The fork carriage has two upright cheeks, 20 mm thick, with their outer faces at x = ±180. They carry the mast rollers on their outsides, and each roller's middle is 16 mm out from the cheek. At full load an upper roller pushes fore and aft with 13 kN and tries to twist its cheek. I want two identical cross pieces, one at the height of the upper rollers and one 132 mm below.

The cheeks' load-side edges lie in one plane. Behind it, between the cheeks, the lift ram's chain cover travels past and comes within 5 mm of the plane. The collar round the ram's barrel, which the cross pieces also pass, comes within 3 mm. In front of it, the pallet's face can come to 60 mm. The cheeks end 40 mm above the upper roller's centre. With two per truck that makes 400 a year.

Nothing can go between the cheeks, because the chain cover sweeps that space. The tie therefore lies on their load-side edges, where there is 60 mm of room.

The twist on one cheek is 13 kN × 26 mm, roller middle to cheek middle: 338 N·m. It bends the tie flat. A section 60 by 12 mm has 1,440 mm³, so if the upper tie took all of it the stress would be 235 MPa. S355 stands that, and the lower tie shares it. In 8 mm plate the same load would pass 500 MPa.

The length is 348 mm. Each end covers 14 mm of the cheek's 20 mm edge and leaves 6 mm for a fillet weld. The height of 60 mm stays 10 mm below the cheeks' tops. It is a plain laser-cut plate with 3 mm corners.

CAD program (OpenSCAD, mm):

```openscad
// Carriage tie, drawn lying down: x across the truck, y up, z through its thickness. The origin is midway between the cheeks, at half the tie's height.

$fn = 96;

STAGE_STEP = 44;
OUTER_X = 312; // from the truck's middle to the outside of the mast's outer rail
CARRIAGE_X = OUTER_X - 3 * STAGE_STEP;
TIE_T = 12;

module rectangle(u0, u1, v0, v1, r) {
    offset(r = r)
        translate([u0 + r, v0 + r])
            square([u1 - u0 - 2 * r, v1 - v0 - 2 * r]);
}

linear_extrude(height = TIE_T)
    rectangle(6 - CARRIAGE_X, CARRIAGE_X - 6, -30, 30, 3);
```
